A sewer camera hangs between two arms and is tilted from one side. This is the stub shaft on that side, 120 a year. Positions are distances outward from the camera's middle plane.

The aluminium camera housing has a round recess, 24 across, from 24.5 to its side at 27, with an 8 mm bore in its floor and an 8 x 1.5 O-ring round that bore. The arm holds a PTFE shaft seal for a 10 mm shaft, from 28.2 to 30.4, and a ball bearing 8 x 16 x 4, from 31.2 to 35.2. Outside the bearing, from 35.2 to 40.3, comes a worm wheel on a slipping ring of 7 mm bore. It drives with 0.45 N m and slips at 0.5.

Nothing may stand proud of the housing's side except the shaft. Sewage and grit reach the seal; beyond it all is dry.

Grit under a PTFE lip scores soft steel, so the shaft is stainless 420 with its 10 mm track hardened and ground. It is turned from bar.

A flange 23.9 across and 2.5 thick fills the housing's recess flush and presses the O-ring. A short 7.96 mm spigot centres it in the bore. Four countersunk M2 screws on a 17.6 mm circle hold it: at 0.5 N m they share 500 / 8.8 = 57 N, which is little.

From there the diameters only step down, 10 for the seal, 8 for the bearing and 7 for the wheel, so each part goes on from outside in its order. A cone from 10 to 9.4 leads the seal on without cutting it.

A circlip in a groove at 40.3 keeps the wheel in place. The groove lies outside the wheel and carries no torque; on the 7 mm seat 0.5 N m gives under 10 MPa.

The model, in FreeCAD:

```python
"""Drive trunnion."""

import math
import FreeCAD as App
import Part
from FreeCAD import Vector

Z = Vector(0, 0, 1)  # the shaft lies along z, which counts outward from the camera's middle plane
CLEAR = {1.6: 1.8, 2: 2.4, 2.5: 2.9, 3: 3.4, 4: 4.5, 5: 5.5, 6: 6.6}
WORM_HIGH = 4.3
ARM_SPLIT = 34
TILT_BEARING = 31.2
TILT_WIDE = 4
GLAND_X = 28.2
GLAND_WIDE = 2.2
TILT_TRACK_D = 10
WIRE_CLIP = TILT_BEARING + TILT_WIDE
TILT_WORM_X = ARM_SPLIT + WORM_HIGH
BODY_X = 27
TRUNNION_SEAT = 24.5
TRUNNION_PCD = 17.6


def polar(r, count, start=0):
    return [(r * math.cos(math.radians(start + 360 * k / count)), r * math.sin(math.radians(start + 360 * k / count))) for k in range(count)]


def chamfered(profile):
    """Corners (r, z, c) become two points, c along each edge."""
    points = []
    for k, (r, z, *c) in enumerate(profile):
        if not c:
            points.append((r, z))
            continue
        for other in (profile[k - 1], profile[(k + 1) % len(profile)]):
            run = math.dist((r, z), other[:2])
            points.append((r + (other[0] - r) * c[0] / run, z + (other[1] - z) * c[0] / run))
    return points


def turned(profile):
    """Revolves an (r, z) profile about z."""
    points = [Vector(r, 0, z) for r, z in chamfered(profile)]
    face = Part.Face(Part.makePolygon(points + points[:1]))
    return Part.makeSolid(face.revolve(Vector(0, 0, 0), Z, 360).Shells[0])


def countersunk(m, through):
    r, lead = CLEAR[m] / 2, 1.12 * m - CLEAR[m] / 2
    return turned([(0, -through), (r, -through), (r, -lead), (r + lead, 0), (0, 0)])


TRUNNION_SCREWS = polar(TRUNNION_PCD / 2, 4, 45)  # x, y
TILT_TRACK = [(TILT_TRACK_D / 2, BODY_X), (TILT_TRACK_D / 2, GLAND_X + GLAND_WIDE), (TILT_TRACK_D / 2 - 0.3, TILT_BEARING)]  # a cone leads the seal on
_inner = [(3.98, TRUNNION_SEAT - 2.3, 0.3), (3.98, TRUNNION_SEAT), (11.95, TRUNNION_SEAT, 0.3), (11.95, BODY_X), *TILT_TRACK, (4, TILT_BEARING)]
TILT_CLIP = TILT_WORM_X + 2
DRIVE_TRUNNION = [(0, TRUNNION_SEAT - 2.3), *_inner, (4, WIRE_CLIP, 0.2), (3.5, WIRE_CLIP), (3.5, TILT_CLIP), (3.35, TILT_CLIP), (3.35, TILT_CLIP + 0.9), (3.5, TILT_CLIP + 0.9), (3.5, TILT_CLIP + 2, 0.3), (0, TILT_CLIP + 2)]


def trunnion(profile):
    stub = turned(profile)
    hole = countersunk(2, BODY_X - TRUNNION_SEAT)
    for x, y in TRUNNION_SCREWS:
        stub = stub.cut(hole.translated(Vector(x, y, BODY_X)))
    return stub


result = trunnion(DRIVE_TRUNNION)
Part.show(result)
```
